- Supports the back end of a battery strapped to a drone's deck, and stops it from sliding.
- 50,000 needed a year.
- Datum: the deck's upper face, x from the keel, y to the tail.
- The deck narrows from x = ±16 at y = 43 to ±14 at y = 73.
- A six-sided window in the deck must stay open: (0, 49.5), (±5, 53), (±5, 71), (0, 75).
- Two 3.2 mm holes at (±10.3, 75) stay free.
- The battery socket's opening begins at y = 82.7.
- Worst load: the whole 45 N of the battery in a steep climb, if it rocks back.
- Outdoors, 0 to 40 °C, sun and damp.

This pad has to fit round three things: a window, two holes and the socket. I cut it from 2 mm EPDM sheet, which grips and weathers well, with a steel-rule die that takes outline and window in one stroke.

It reaches from y = 37.4 to 81.3 and is 25 mm wide at most, inside the deck's edges. Toward the socket it tapers to a blunt point. The taper passes the two holes with about 0.9 mm to spare, and the point stops 1.4 mm short of the socket.

The window repeats the deck's, with 1.3 mm corners; the outer corners have 1 mm. About 600 mm² of rubber remains. Even with all 45 N on it, the pressure is 0.075 MPa, so thickness is no question of strength.

The part in OpenSCAD (millimetres):

```openscad
// Rear pad.

$fn = 96;

WINDOW_R = 1.3;
TOP_HEX_HALF = [[0, 49.5], [5, 53], [5, 71], [0, 75]];
PAD_T = 2;
PAD_R = 1;
REAR_PAD_HALF = [[0, 37], [12.5, 48.5], [12, 68], [5, 78.5], [0, 81.5]];
eps = 0.01;

// A symmetric outline from its right half.
function whole(half) = concat(
    half,
    [for (i = [len(half) - 1 : -1 : 0]) if (half[i][0] != 0) [-half[i][0], half[i][1]]]
);

// A polygon with round corners.
module outline(points, radius) {
    offset(r = radius) offset(delta = -radius) polygon(points);
}

difference() {
    linear_extrude(PAD_T) outline(whole(REAR_PAD_HALF), PAD_R);
    translate([0, 0, -eps])
        linear_extrude(PAD_T + 2 * eps) outline(whole(TOP_HEX_HALF), WINDOW_R);
}
```
